Job: earth the meter and clamp a plug-in adapter together. 10,000 a year. Datum: board face z = 0, meter axis x = y = 0.

The meter's surge tabs touch an edge at z = 60, just inside the housing's ring wall (radius 79.3 at z = 29, 79.6 at the top). Between y = -20 and -45, keep within 74.5 mm of the centreline, measured square to sides that splay 7 degrees; another piece slides there. From 12 degrees below the horizontal that piece also closes the ring: its flange lies at z = 45.5 between radii 79.25 and 93.2, and past 32 degrees its skirt reaches in to radius 77.6.

You sit on a plastic cover at z = 29 and hold it down against a 380 N pull. M5 screws come from behind at (0, 70.5) and (±79.5, -74.5), through housing bores 10.2 wide down to z = 11, then 7.9 wide to z = 8.5. Metal must reach z = 8.5, where the screws and a steel hanger seat. An M5 earth screw, 10 long, enters from the front at the right-hand one. Board screws, 1/4 inch, pass at (±79.5, -94.5).

Include an eye for a utility's wire seal on the right.

A tall thin band, flat feet and three deep threaded sleeves in one conductor call for die-cast zinc. In pressed steel the sleeves would be separate pieces to join.

The band runs 240 degrees round the ring and stands 31 mm high, save for about the last 15 degrees at each end, which are open below z = 43. It thins from 2.2 mm at its foot to about 1.4 mm at the edge, which gives the die its draft and still leaves a section of about 55 mm². Arms tie its ends to two feet, 3.5 mm thick, that press on the cover and let the board screws through. An arm is 16.2 mm high and on average 1.9 mm thick, so the earth current has about 31 mm² at its narrowest.

Each sleeve tapers from 9.4 mm across at the cover to 8.8 mm at z = 11. A 7.3 mm spigot goes on to z = 8.5, so that the screws clamp on metal and not on plastic. The sleeves are tapped right through; the right one takes the earth screw from the front as well.

Small webs stiffen the top lug and the arms. The seal's slot and hole lie across the die's pull, so they need a slide.

The part in FreeCAD (millimetres):

```python
"""Ground frame."""

import FreeCAD as App
import Part
from FreeCAD import Vector
from math import cos, degrees, radians, tan

WALL = 2.5
PLAY = 0.3
DRAFT, CAST_DRAFT = 0.5, 1
LEAN, CAST_LEAN = tan(radians(DRAFT)), tan(radians(CAST_DRAFT))
DECK = 26.5
SHOULDER = 45.5
RIM_TOP = 60
DECK_TOP = DECK + WALL
SPLAY = 7
FIX_X, SLEEVE_Y, MOUNT_Y, LUG_Y = 79.5, -74.5, -94.5, 70.5
SLEEVES = [(0, LUG_Y), (-FIX_X, SLEEVE_Y), (FIX_X, SLEEVE_Y)]
MOUNTS = [(-FIX_X, MOUNT_Y), (FIX_X, MOUNT_Y)]
MOUNT_D = 7
SLEEVE_D = 9.4
SCREW_D = 5
WELL_D = 10.2
SEAT = 8.5
SPIGOT_D = 7.3
BAND_R, BAND_T, BAND_END, ARM_U, ARM_V, SHELF_V, FOOT_U, FOOT_T = 76.9, 2.2, 30, 72, -78, -47, 60.3, 3.5
ARM_TOP, FOOT_TOP, FOOT_END = SHOULDER - PLAY, DECK_TOP + FOOT_T, -102
ROOT_V, HEEL_V, KNEE_V, LUG_W, LUG_ROOT, WEB_X, WEB_H, WEB_T, CAST_R = -26, -54, -75.3, 13.6, 28, 5.7, 7, 1.6, 0.3
SEAL_TOP, SEAL_V, SEAL_Y, SEAL_Z, SEAL_SLOT, SEAL_HOLE = 50, -61.5, -62.5, 46.8, (8, 2.4), 2.2

ORIGIN, X, Z = Vector(0, 0, 0), Vector(1, 0, 0), Vector(0, 0, 1)


def side(*points):
    """Points (U, V), measured across and along the splayed right side, as (x, y)."""
    turned = [App.Rotation(Z, SPLAY).multVec(Vector(u, v, 0)) for u, v in points]
    return [(p.x, p.y) for p in turned]


def end_v(u):
    """V at which the line of constant U reaches the foot's end."""
    return FOOT_END / cos(radians(SPLAY)) - u * tan(radians(SPLAY))


def both(points):
    """A right half outline, drawn from top to bottom, and its mirror image."""
    return [(-x, y) for x, y in points] + points[::-1]


def mirrored(shape):
    return shape.mirror(ORIGIN, X)


def polygon(points):
    return Part.Face(Part.makePolygon(points + points[:1]))


def outline(points, z, inset=0, radii=None):
    """The edges through points listed anticlockwise, with rounded corners, the sides moved in by inset."""
    points = [Vector(x, y, z) for x, y in points]
    spans = []
    for before, point, after, radius in zip(
        points[-1:] + points[:-1], points, points[1:] + points[:1], radii or [0] * len(points)
    ):
        a, b = (point - before).normalize(), (after - point).normalize()
        inward_a, inward_b = Z.cross(a), Z.cross(b)
        miter = (inward_a + inward_b) * (1 / (1 + a.dot(b)))
        if radius:
            turn = 1 if a.cross(b).z > 0 else -1
            centre = point + miter * (turn * radius)
            reach = inset - turn * radius
            middle = Vector(miter).normalize()
            spans.append([centre + n * reach for n in (inward_a, middle, inward_b)])
        else:
            spans.append([point + miter * inset])
    edges = []
    for span, following in zip(spans, spans[1:] + spans[:1]):
        if len(span) == 3:
            edges.append(Part.Arc(*span).toShape())
        edges.append(Part.LineSegment(span[-1], following[0]).toShape())
    return edges


def rise(points, z, height, angle, radii=None):
    """Raises an outline from level z; its flat walls and conical corners lean in by angle."""
    low = outline(points, z, 0, radii)
    top = outline(points, z + height, height * tan(radians(angle)), radii)
    faces = [Part.Face(Part.Wire(low)), Part.Face(Part.Wire(top))]
    for e, f in zip(low, top):
        a, b = [v.Point for v in e.Vertexes]
        d, c = [v.Point for v in f.Vertexes]
        if isinstance(e.Curve, Part.Circle):
            sweep = degrees(e.LastParameter - e.FirstParameter)
            faces.append(Part.LineSegment(a, d).toShape().revolve(e.Curve.Center, e.Curve.Axis, sweep))
        else:
            faces.append(polygon([a, b, c, d]))
    return Part.Solid(Part.Shell(faces))


def corners(x0, x1, y0, y1):
    return [(x0, y0), (x1, y0), (x1, y1), (x0, y1)]


def arc(section):
    """A section (radius, z) turned about Z between the band's ends; its ends lean in as they rise, and are true to BAND_END at z = SHOULDER."""
    face = polygon([Vector(r, 0, z) for r, z in section])
    spare = 5
    face = face.rotated(ORIGIN, Z, -BAND_END - spare)
    body = face.revolve(ORIGIN, Z, 180 + 2 * (BAND_END + spare))
    low, top, x = DECK_TOP - 1, RIM_TOP + 1, BAND_R - 5
    end = polygon([
        Vector(x, -20, low),
        Vector(x, (low - SHOULDER) * CAST_LEAN, low),
        Vector(x, (top - SHOULDER) * CAST_LEAN, top),
        Vector(x, -20, top),
    ]).extrude(Vector(12, 0, 0))
    right_end = end.rotated(ORIGIN, Z, -BAND_END)
    left_end = mirrored(end).rotated(ORIGIN, Z, BAND_END)
    return body.cut(right_end).cut(left_end)


def shelf_hollows():
    """The room under the shelves that tie the band's ends to the arms."""
    hollow = rise(
        side(*corners(FOOT_U - 5, ARM_U, SHELF_V - 3, ROOT_V)),
        DECK_TOP, ARM_TOP - BAND_T - DECK_TOP, 1.5 * CAST_DRAFT,
    )
    return [hollow, mirrored(hollow)]


def seal_openings():
    """Slot and hole for the seal's wire, through the flange on the right arm."""
    length, width = SEAL_SLOT
    r = width / 2
    y0, y1 = SEAL_Y - length / 2 + r, SEAL_Y + length / 2 - r
    a, b = Vector(BAND_R, y0, SEAL_Z - r), Vector(BAND_R, y1, SEAL_Z - r)
    c, d = Vector(BAND_R, y1, SEAL_Z + r), Vector(BAND_R, y0, SEAL_Z + r)
    slot = Part.Wire([
        Part.LineSegment(a, b).toShape(),
        Part.Arc(b, Vector(BAND_R, y1 + r, SEAL_Z), c).toShape(),
        Part.LineSegment(c, d).toShape(),
        Part.Arc(d, Vector(BAND_R, y0 - r, SEAL_Z), a).toShape(),
    ])
    hole = Part.makeCylinder(SEAL_HOLE / 2, 8, Vector(BAND_R, SEAL_Y + 7, SEAL_Z), X)
    return [Part.Face(slot).extrude(Vector(8, 0, 0)), hole]


out, high = ARM_U + BAND_T, RIM_TOP - DECK_TOP

web = rise(corners(-WEB_H - 1, 0.8, -WEB_T / 2, WEB_T / 2), FOOT_TOP, WEB_H, 2 * CAST_DRAFT)
web = web.common(polygon([
    Vector(-WEB_H, -WEB_T, FOOT_TOP),
    Vector(1, -WEB_T, FOOT_TOP),
    Vector(1, -WEB_T, FOOT_TOP + 0.75 * (WEB_H + 1)),
]).extrude(Vector(0, 2 * WEB_T, 0)))

# arm and shelf
arm = rise(
    side((FOOT_U, ROOT_V), (FOOT_U, SHELF_V), (ARM_U, SHELF_V), (ARM_U, ARM_V), (out, ARM_V), (out, ROOT_V)),
    DECK_TOP, ARM_TOP - DECK_TOP, CAST_DRAFT,
)
arm = arm.cut(Part.makeCylinder(BAND_R + BAND_T / 2, high + 2, Vector(0, 0, DECK_TOP - 1)))

foot = rise(
    side((ARM_U + 0.5, HEEL_V), (FOOT_U, KNEE_V), (FOOT_U, end_v(FOOT_U)), (ARM_U + 0.5, end_v(ARM_U + 0.5))),
    DECK_TOP, FOOT_T, 2 * CAST_DRAFT, [0, 3, 3, 3],
)
well_r = WELL_D / 2 + 0.1
well = Part.makeCone(
    well_r, well_r - FOOT_T * tan(radians(2 * CAST_DRAFT)), FOOT_T, Vector(*SLEEVES[2], DECK_TOP)
)
foot = foot.fuse(well).removeSplitter()

web_x, web_y = side((ARM_U, ARM_V + 1.2))[0]
webs = []
for x, y, angle in [
    (web_x, web_y, SPLAY),
    (-web_x, web_y, 180 - SPLAY),
    (WEB_X, BAND_R, 90),
    (-WEB_X, BAND_R, 90),
]:
    place = App.Placement(Vector(x, y, 0), App.Rotation(Z, angle))
    webs.append(web.transformed(place.toMatrix()))

hoop = [
    (BAND_R, DECK_TOP),
    (BAND_R + BAND_T, DECK_TOP),
    (BAND_R + BAND_T - high * LEAN, RIM_TOP),
    (BAND_R + high * CAST_LEAN, RIM_TOP),
]
frame = arc(hoop).multiFuse([arm, foot, mirrored(arm), mirrored(foot)] + webs).removeSplitter()
for hollow in shelf_hollows():
    frame = frame.cut(hollow)

# seal flange
flange = rise(side(*corners(ARM_U, out, ARM_V, SEAL_V)), DECK_TOP, SEAL_TOP - DECK_TOP, CAST_DRAFT)
frame = frame.fuse(flange).removeSplitter()
top_edges = [e for e in frame.Edges if abs(e.CenterOfMass.z - SEAL_TOP) < 0.01]
frame = frame.makeFillet(1.5, sorted(top_edges, key=lambda e: e.Length)[:2])
for opening in seal_openings():
    frame = frame.cut(opening)

lug_r = LUG_W / 2 - 0.3
lug = rise(
    both([
        (LUG_ROOT / 2, BAND_R + 3),
        (LUG_ROOT / 2, BAND_R - 0.5),
        (LUG_W / 2, BAND_R - 3),
        (LUG_W / 2, LUG_Y - LUG_W / 2),
    ]),
    DECK_TOP, FOOT_T, 2 * CAST_DRAFT, [0, 0, 4, lug_r, lug_r, 4, 0, 0],
)
lug = lug.common(Part.makeCylinder(BAND_R + BAND_T / 2, FOOT_T + 2, Vector(0, 0, DECK_TOP - 1)))
frame = frame.fuse(lug).removeSplitter()
frame = frame.makeFillet(CAST_R, [
    e for e in frame.Edges
    if isinstance(e.Curve, Part.Circle) and abs(e.CenterOfMass.z - FOOT_TOP) < 0.01 and e.Curve.Radius > BAND_R
])

sleeve_h = DECK_TOP - SEAT - WALL
for x, y in SLEEVES:
    sleeve = Part.makeCone(
        SLEEVE_D / 2, SLEEVE_D / 2 - sleeve_h * CAST_LEAN, sleeve_h, Vector(x, y, DECK_TOP), Vector(0, 0, -1)
    )
    spigot = Part.makeCone(
        SPIGOT_D / 2, SPIGOT_D / 2 - WALL * CAST_LEAN, WALL, Vector(x, y, SEAT + WALL), Vector(0, 0, -1)
    )
    frame = frame.fuse(sleeve).fuse(spigot)
frame = frame.removeSplitter()
frame = frame.makeFillet(CAST_R, [
    e for e in frame.Edges
    if isinstance(e.Curve, Part.Circle) and abs(e.Curve.Radius - SLEEVE_D / 2) < 0.01
])

for x, y in MOUNTS:
    frame = frame.cut(Part.makeCone(
        MOUNT_D / 2, MOUNT_D / 2 + FOOT_T * tan(radians(4 * CAST_DRAFT)), FOOT_T, Vector(x, y, DECK_TOP)
    ))
for x, y in SLEEVES:
    frame = frame.cut(Part.makeCylinder(SCREW_D / 2, RIM_TOP, Vector(x, y, SEAT - 1)))

result = frame
Part.show(result)
```
